Design the lower knives of a vertical feed mixer, which cut long forage near the tub's floor: 900 a year, plus spares.

Each lies flat on a steel seat at the rim of the auger's flight. From a datum on the rim, with x outward and y along it, the seat reaches x = 48 and y = ±55 and has two M12 bolts at x = 30, y = ±35. The end toward -y goes first. The auger turns at 25 rpm.

At the lowest place the rim runs at a radius of 531 mm and the tub's wall at 643 mm; the knife mustn't come nearer to the wall than 15 mm. A jam puts up to 3.5 kN on the edge, along the rim. Feed is wet and acid and carries sand and stones. Farmers change knives themselves.

The edge has to slice, stay sharp in sand and not snap on a stone. 42CrMo4, 6 mm thick and hardened to 50 HRC, gives a hard edge on a tough body. The outline is laser-cut soft, then hardened, and the bevels are ground last.

The edge is 182 mm long and runs from x = 52 at the leading end to x = 82 at the trailing end. On average it stands about 10° to its path, and draws through the stems. Six round notches, 5 mm deep, hold stalks that would slide off. Between the notches, the 25° bevel is 12 mm wide and leaves a 0.3 mm land, which chips less than a true point. The notches take up 97 mm of the edge, and under the straight bevel alone their walls would stand square, up to 2.6 mm thick at the root, and not slice. So each notch has its own 25° bevel, ground from the same side down to a 0.3 mm land with a wheel dressed to a 130° cone. It stays 2 mm clear of the bolt heads.

The outer tip passes at a radius of 620 mm, 23 mm from the wall. A jam at the tip loads each bolt with at most 3.1 kN, less than an M12's friction grip of some 5.7 kN. Two 13.5 mm holes make changing it simple.

CAD program (build123d, mm):

```python
"""Small knife."""

import math
from build123d import *

CLEAR = {3: 3.4, 4: 4.5, 5: 5.5, 6: 6.6, 8: 9, 10: 11, 12: 13.5, 16: 17.5, 20: 22}  # clearance holes, ISO 273 medium


def sin(angle):
    return math.sin(math.radians(angle))


def cos(angle):
    return math.cos(math.radians(angle))


def tan(angle):
    return math.tan(math.radians(angle))


def flat_plate(t, outline, corner=0, holes=(), plane=Plane.XY):
    """A plate on an outline (x, y), with holes (x, y, d)."""
    with BuildPart() as plate:
        with BuildSketch(plane) as blank:
            add(Face(Wire.make_polygon(outline)))
            if corner:
                fillet(blank.vertices(), corner)
            for x, y, d in holes:
                with Locations((x, y)):
                    Circle(d / 2, mode=Mode.SUBTRACT)
        extrude(amount=t, dir=plane.z_dir)
    return plate.part


KNIFE_T = 6
KNIFE_BOLTS = [(30, -35), (30, 35)]
SMALL_KNIFE = dict(heel=(52, -85), tip=(82, 95), teeth=6)
KNIFE_BEVEL = 25
SERRATION = 9
EDGE_LAND = 0.3


def notch_centres(knife):
    heel, tip = Vector(knife["heel"]), Vector(knife["tip"])
    outward = (tip - heel).normalized().cross(Vector(0, 0, 1))
    return [heel + (tip - heel) * ((i + 0.6) / (knife["teeth"] + 0.4)) + outward * 4 for i in range(knife["teeth"])]


def knife_blank(knife):
    heel, tip = Vector(knife["heel"]), Vector(knife["tip"])
    return flat_plate(KNIFE_T, [(0, heel.Y + 25), heel, tip, tip + (-32, 8), (0, 62)], 0, [*((x, y, CLEAR[12]) for x, y in KNIFE_BOLTS), *((p.X, p.Y, 2 * SERRATION) for p in notch_centres(knife))])


knife = SMALL_KNIFE
blank = knife_blank(knife)
heel = knife["heel"]
tip = knife["tip"]
angle = KNIFE_BEVEL

outward = (Vector(tip) - Vector(heel)).normalized().cross(Vector(0, 0, 1))
with BuildPart() as blade:
    add(blank)
    split(bisect_by=Plane(Vector(heel) + (0, 0, EDGE_LAND), z_dir=outward * sin(angle) + (0, 0, cos(angle))), keep=Keep.BOTTOM)
    low, high = (SERRATION + (z - EDGE_LAND) / tan(angle) for z in (0, KNIFE_T + 1))
    for centre in notch_centres(knife):  # each notch has its own bevel, down to the same land
        with Locations(centre):
            Cone(low, high, KNIFE_T + 1, align=(Align.CENTER, Align.CENTER, Align.MIN), mode=Mode.SUBTRACT)

result = blade.part
```
